Job: carry the turning camera head on two bearings. The head weighs about 5 kg, with its centre 78 mm above the upper bearing, and sees shocks of three times gravity. Rain must stay out from above.

Heights are from the underside of the fixed mounting plate:

- Plate: 6 mm thick, with a 36.2 mm hole and four M4 threads on a 50 mm circle, open from above.
- Bearings 6903 (17 × 30 × 7): the lower one starts at 2 mm, the upper one ends at 39 mm. The spacer between their inner rings is 23 mm long.
- Lip seal, 30 mm outside and 4.5 mm high, 0.5 mm above the upper bearing.
- A fixed ring with a 44 mm bore surrounds the upper end from 38 mm up.
- The head's turning flange starts at 45 mm.

Volume: 100 a year.

Round all over, with two bearing seats that must line up: turned from 6061 bar.

A 36 mm pilot drops into the plate. Above it a flange, 60 mm across and 5 mm thick, rests on the plate and takes four M4 screws. The 40 mm barrel goes up to 44 mm, 2 mm clear of the ring and 1 mm below the turning flange.

A sideways shock of 147 N, 78 mm above the upper bearing, puts 147 × 78 / 30 = 382 N on the lower bearing and 529 N on the upper. The spread of 30 mm keeps both moderate.

The seats are bored to 29.98 mm, a light press for the outer rings. The land between them is 26 mm in bore and 23 mm long, the same as the spacer, so clamping the inner rings doesn't load the balls. The upper seat runs on to the top and also takes the seal.

The part in build123d (millimetres):

```python
"""Pan housing."""

import math
from build123d import *

CUT = Mode.SUBTRACT
SIDES = (-1, 1)  # left, right
CLEAR = {2.5: 2.9, 3: 3.4, 4: 4.5, 5: 5.5, 6: 6.6, 8: 9, 10: 11}
SEAT_GRIP = 0.02  # N7 seats for bearings in aluminium
MAST_TOP_Z = 807
AXLE_X = 295
WHEEL_Y = 232
BUSH_PLAY = 0.1
ROCKER_BUSH = (20, 24, 28, 2, 20)
ROCKER_HOUSING = (32, -257, -197)
BEAM = 30
STUD_CIRCLE, RIM_T, DISC_CIRCLE, DISC_D, DISC_T = 72, 9, 44, 126, 3
HUB_Y = 208
HUB_FLANGE = (90, 24, 32)
HUB_PILOT_D = 40
CALIPER_EARS, CARRIER_Y = ((66, -28), (66, 28)), 180
FRONT_BEARING = (15, 32, 9)
REAR_BEARING = (20, 42, 12)
TYRE_R, TYRE_W, RIM_R, BEAD_R, TREAD_PITCHES = 150, 83, 97, 89, 24
SHAFT_START_Y, SHAFT_FLATS, KEY = 12, (16, 12, 22), (6, 20)  # flats: diameter, across, length
PAN_PLATE_T = 6
PAN_PLATE_Z = MAST_TOP_Z - PAN_PLATE_T
HEAD_BEARING = (17, 30, 7)
HEAD_SEAL = (20, 30, 5)
PAN_CUP = (36, 40, 60, 5, 50, 44)  # pilot, barrel, flange, its height, screw circle, length
WHEEL_W = 10
BRACKET_Y = 22
HEAD = (55.5, 65.5, 6)
BASE_Z = 851
TILT_WHEEL_Y = 28
POD_Y = 120
POD = 38
POD_FINS = (8, 4.6, 2.2, 1.5)
TILT_HUB_Y = (HEAD[1] + 1, POD_Y - POD + POD_FINS[3])


def outline(points, plane=Plane.XY):
    """A closed sketch. A third number rounds that corner."""
    with BuildSketch(plane) as sketch:
        Polygon(*[p[:2] for p in points], align=None)
        for x, y, radius in (p for p in points if len(p) > 2):
            fillet(sketch.vertices().sort_by_distance((x, y, 0))[0], radius)
    return sketch.sketch


def grid(x, y):
    return [(-x, -y), (x, -y), (x, y), (-x, y)]


def ring(diameter, count, start=45):
    return [(diameter / 2 * math.cos(a), diameter / 2 * math.sin(a)) for a in (math.radians(start + k * 360 / count) for k in range(count))]


def rods(diameter, start, end, spots=((0, 0),), plane=Plane.XY, mode=Mode.ADD):
    """Cylinders square to the plane."""
    with Locations(*[plane.location * Pos(u, v, (start + end) / 2) for u, v in spots]):
        Cylinder(diameter / 2, abs(end - start), mode=mode)


def holes(diameter, start, end, spots=((0, 0),), plane=Plane.XY):
    rods(diameter, start, end, spots, plane, CUT)


def turned(profile, mode=Mode.ADD):
    """A profile of (diameter, z), revolved about z."""
    revolve(outline([(p[0] / 2, *p[1:]) for p in profile], Plane.XZ), Axis.Z, mode=mode)


def flip(corners):
    return [(p[0], -p[1], *p[2:]) for p in corners]


def whole(half):
    """A facet across the centre line, from its right half."""
    return [*half, *flip(half)[::-1]]


shifted = lambda spots, x, y: [(x + u, y + v) for u, v in spots]


def revolved(profile):
    with BuildPart() as piece:
        turned(profile)
    return piece.part


ROCKER_START_X, ROCKER_NUT_X = -AXLE_X - BEAM / 2 - 4, ROCKER_HOUSING[2] + ROCKER_BUSH[3] + BUSH_PLAY
seat, z, top = ROCKER_BUSH[0] - 0.03, ROCKER_HOUSING[1] - ROCKER_BUSH[3] - BUSH_PLAY - ROCKER_START_X, ROCKER_NUT_X - ROCKER_START_X
seat = FRONT_BEARING[1] - SEAT_GRIP
seat = REAR_BEARING[0]


def make_brake_disc(stock=0):
    """stock: what is left on each face for grinding."""
    faces = (-stock, DISC_T + stock)
    with BuildPart() as piece:
        rods(DISC_D, *faces)
        holes(FRONT_BEARING[1] - 2, *faces)
        holes(CLEAR[5], *faces, ring(DISC_CIRCLE, 4))
        holes(6, *faces, ring(DISC_D - 20, 12, 0))
        holes(14, *faces, ring(STUD_CIRCLE, 8))  # every other one lets a key through to a wheel stud
    return piece.part


seat = REAR_BEARING[1]
seat, z = REAR_BEARING[0], CARRIER_Y + 2 - SHAFT_START_Y
HEAD_SEAT = HEAD_BEARING[1] - SEAT_GRIP
(pilot, barrel, rim, rim_h, _, length), seat, width = PAN_CUP, HEAD_SEAT, HEAD_BEARING[2]
PAN_BEARING_Z = (2, length - HEAD_SEAL[2] - width)
PAN_HOUSING = [(pilot - 1, 0), (pilot, 0.5), (pilot, PAN_PLATE_T), (rim, PAN_PLATE_T), (rim, PAN_PLATE_T + rim_h), (barrel, PAN_PLATE_T + rim_h), (barrel, length - 0.5), (barrel - 1, length),
               (seat + 1, length), (seat, length - 0.5), (seat, PAN_BEARING_Z[1]), (seat - 4, PAN_BEARING_Z[1]), (seat - 4, PAN_BEARING_Z[0] + width), (seat, PAN_BEARING_Z[0] + width), (seat, 0.5), (seat + 1, 0)]
PAN_WHEEL_Z = PAN_PLATE_Z - BRACKET_Y
PAN_SHAFT_Z = PAN_WHEEL_Z - WHEEL_W / 2 - 10
seat, z, top = HEAD_BEARING[0], PAN_PLATE_Z + PAN_BEARING_Z[1] + HEAD_BEARING[2] - PAN_SHAFT_Z, BASE_Z - PAN_SHAFT_Z
seat = HEAD_BEARING[0] + 0.02
TILT_BEARING_Y = HEAD[1] - HEAD_SEAL[2] - HEAD_BEARING[2]
TILT_END_D = 16
seat, z, top = HEAD_BEARING[0], TILT_WHEEL_Y + WHEEL_W / 2, TILT_BEARING_Y + HEAD_BEARING[2]
seat, (z, top) = TILT_END_D + 0.02, (y - HEAD[1] + HEAD_SEAL[2] for y in TILT_HUB_Y)


def make_key():
    with BuildPart() as piece:
        with BuildSketch(Plane.YZ):
            SlotOverall(KEY[1], KEY[0], rotation=90)
        extrude(amount=KEY[0])
    return piece.part


def make_tyre():
    """A road tread: one groove round the crown, slanted grooves and short sipes on both shoulders."""
    half, shoulder = TYRE_W / 2, 34
    centre = (TYRE_R - 1.5 - shoulder, half - shoulder)
    def tread(lean, turn, side, depth=0):
        r, a = centre[0] + (shoulder - depth) * math.cos(math.radians(lean)), math.radians(turn)
        return Vector(r * math.cos(a), r * math.sin(a), side * (centre[1] + (shoulder - depth) * math.sin(math.radians(lean))))
    grooves = []
    for side in SIDES:
        for path, width in ((((9, 0), (28, 2), (48, 5), (68, 10)), 1.7), (((20, 7), (20, 12)), 1.3), (((47, 11), (47, 16)), 1.2)):
            way, sections = tread(*path[-1], side) - tread(*path[0], side), []
            for lean, turn in path:
                deep, high = (tread(lean, turn + 3.75 * side, side, depth) for depth in (2.2, -2))
                aside = way.cross(high - deep).normalized() * width
                sections.append(Wire.make_polygon([deep - aside, deep + aside, high + aside, high - aside]))
            groove = Solid.make_loft(sections, ruled=True)
            grooves += [groove.rotate(Axis.Z, k * 360 / TREAD_PITCHES) for k in range(TREAD_PITCHES)]
    with BuildPart() as piece:
        with BuildSketch(Plane.XZ):
            with BuildLine():
                Polyline((TYRE_R - 2.5, 0), (TYRE_R - 2.5, 1.3), (TYRE_R, 1.8), crown := (centre[0] + shoulder, centre[1]))
                RadiusArc(crown, (centre[0], half), -shoulder)
                Polyline((centre[0], half), (centre[0] - 1, half - 1), (RIM_R + 6, half - 3), (RIM_R + 0.2, 32), (RIM_R + 0.2, 28), (BEAD_R, 28), (BEAD_R, 20), (RIM_R + 4, 22), (centre[0], half - 7))
                RadiusArc((centre[0], half - 7), (TYRE_R - 9, centre[1]), shoulder - 7)
                Line((TYRE_R - 9, centre[1]), (TYRE_R - 9, 0))
                mirror(about=Plane.XZ)
            make_face()
        revolve(axis=Axis.Z)
        add(grooves, mode=CUT, clean=False)
    return piece.part


def make_rim():
    """Four forked spokes, each with a bridge; it takes four M8 studs."""
    face, mount = 31, HUB_Y + HUB_FLANGE[2] - WHEEL_Y
    prong = [(22, 0), (22, 6), (47, 10.5), (62, 17.5), (81, 32.5), (85, 21), (64, 9.5), (48, 4), (38, 3.6), (38, 0)]
    with BuildPart() as piece:
        with BuildSketch(Plane.XY.offset(mount + 6)):
            with PolarLocations(0, 4):
                add(outline(prong) + outline(flip(prong)) + outline(shifted(grid(2.5, 8), 53, 0)))
        extrude(amount=face - mount - 6)
        turned([(0, face + 1), (0, face - 5), (52, face - 5), (130, face), (190, face), (190, face + 1)], CUT)
        lip = [(2 * BEAD_R - 8, 26), (2 * BEAD_R - 4, 32), (2 * RIM_R - 9, 32), (2 * RIM_R - 8, 30.5), (2 * RIM_R - 6, 30.5), (2 * RIM_R - 5, 32), (2 * RIM_R, 32, 1), (2 * RIM_R, 28), (2 * BEAD_R, 28)]
        turned([*lip, *flip(lip)[::-1]])
        turned([(0, mount), (96, mount), (96, mount + RIM_T, 2), (52, mount + RIM_T), (50, face - 5), (0, face - 5)])
        holes(HUB_PILOT_D + 0.1, 0, face)
        holes(8.6, 0, face, ring(STUD_CIRCLE, 4))
    return piece.part


def make_hub_cap():
    return revolved([(HUB_PILOT_D + 0.1, -7), (HUB_PILOT_D + 0.1, 0), (49, 0), (49, 1.5), (47, 1.5), (46, 14.5, 11), (0, 14.5), (0, 12.5), (37, 12.5, 8), (37, -7)])


def make_caliper():
    """z is outboard from its mounting face, the origin on the wheel's axis."""
    disc = HUB_Y - CARRIER_Y
    with BuildPart() as piece:
        extrude(outline(whole([(58, 20), (58, 36, 7), (74, 36, 7), (80, 14, 10)])), 8)
        extrude(outline(whole([(47, 14, 6), (76, 20, 5), (82, 6, 10)])), disc + 11)
        rods(26, disc + 11, disc + 14, [(63, 0)])
        holes(DISC_D + 3, disc - DISC_T - 0.4, disc + 0.4)
        holes(CLEAR[5], 0, 8, CALIPER_EARS)
    return piece.part


def make_side_gear():
    with BuildPart() as piece:
        with BuildSketch(Plane.XY.offset(SHAFT_START_Y)) as socket:
            Circle(SHAFT_FLATS[0] / 2 + 0.03)
            Rectangle(SHAFT_FLATS[1] + 0.06, 20, mode=Mode.INTERSECT)
        rods(22, 0.2, SHAFT_START_Y + SHAFT_FLATS[2] - 1)
        extrude(socket.sketch, SHAFT_FLATS[2], mode=CUT)
    return piece.part


disc, caliper, rim, tyre, hub_cap, key, side_gear = make_brake_disc(), make_caliper(), make_rim(), make_tyre(), make_hub_cap(), make_key(), make_side_gear()

with BuildPart() as piece:
    turned(PAN_HOUSING)
    holes(CLEAR[4], PAN_PLATE_T, PAN_PLATE_T + PAN_CUP[3], ring(PAN_CUP[4], 4, 0))

result = piece.part
```
